- A rocking lever in a helicopter's rotor head. It passes the tilt of the swashplate up to the stabiliser bar's paddles.
- Three parallel pivots in one line. From the middle one, which sits on a block sliding on the mast, the swashplate's link is 34 mm to one side and the bar's link 36 mm to the other.
- At each pivot there is a bronze bush of 5.95 mm diameter, with 6.4 mm between the faces that hold the lever.
- Movement: from -14 to +20 degrees, once per turn at 1,350 rpm.
- Load: the paddles need about 2 N at the bar's end. Allow 20 N for handling.
- It runs dry, in dust and spray.
- 300 a year. Play at the pivots goes straight into the steering.

Play matters here, not strength. All three eyes finish at 6 mm, so each has about 0.05 mm on its bush, and the lever is 6 mm thick, which leaves 0.2 mm at each face.

It is milled flat from 7075 plate and hard anodised 0.025 mm thick, bores included. Left bare, its eyes would wear too fast: aluminium scuffs on dry bronze, dust makes it worse, and wet spray corrodes it where the two metals meet. The layer closes each bore by about 0.025 mm, so they are reamed to 6.03 mm first; the program gives the finished 6 mm. Wear then falls mostly on the bushes, which unscrew; check them for play. Each eye has 2.5 mm of metal round its bore, and an 8 mm wide bar joins them.

With 20 N at the 36 mm end, the bar beside the middle eye sees 20 x 32 = 640 N mm on 64 mm³, or 10 MPa. A thinner lever would hold, but it would have less length on its bushes and rock more. A straight, flat shape lets all three bores be reamed in one clamping, which keeps them parallel.

CAD program (FreeCAD, mm):

```python
"""Washout arm."""

import math
import FreeCAD as App
import Part
from FreeCAD import Vector

Z = Vector(0, 0, 1)
LEAD_IN = 0.4
LEVER_T = 6
BUSH_D = 6  # finished bore: reamed to 6.03, then hard anodised 0.025 thick
SWASH_IN = 34
BAR_ARM = 36
LEVER_W = 8


def seat(d, depth, at=Vector(0, 0, 0), way=Z):
    """A bore with a lead-in at its mouth."""
    bore = Part.makeCylinder(d / 2, depth, at, way)
    lead_in = Part.makeCone(d / 2 + LEAD_IN, d / 2, LEAD_IN, at, way)
    return bore.fuse(lead_in)


def line(a, b):
    return Part.LineSegment(Vector(*a), Vector(*b)).toShape()


def arc(a, b, c):
    return Part.Arc(Vector(*a), Vector(*b), Vector(*c)).toShape()


def lever(left, right, d):
    """A flat lever along x with eyes at left, 0 and right, each with 2.5 or more of metal round it."""
    r = d / 2 + 2.5
    w = LEVER_W / 2
    dx = math.sqrt(r**2 - w**2)  # from an eye's centre to where its rim meets the lever's side

    outline = Part.Wire([
        line((left + dx, -w, 0), (-dx, -w, 0)),
        arc((-dx, -w, 0), (0, -r, 0), (dx, -w, 0)),
        line((dx, -w, 0), (right - dx, -w, 0)),
        arc((right - dx, -w, 0), (right + r, 0, 0), (right - dx, w, 0)),
        line((right - dx, w, 0), (dx, w, 0)),
        arc((dx, w, 0), (0, r, 0), (-dx, w, 0)),
        line((-dx, w, 0), (left + dx, w, 0)),
        arc((left + dx, w, 0), (left - r, 0, 0), (left + dx, -w, 0)),
    ])
    arm = Part.Face(outline).extrude(Z * LEVER_T)
    for x in (left, 0, right):
        arm = arm.cut(seat(d, LEVER_T, Vector(x, 0, LEVER_T), -Z))
    return arm


result = lever(-BAR_ARM, SWASH_IN, BUSH_D)
Part.show(result)
```
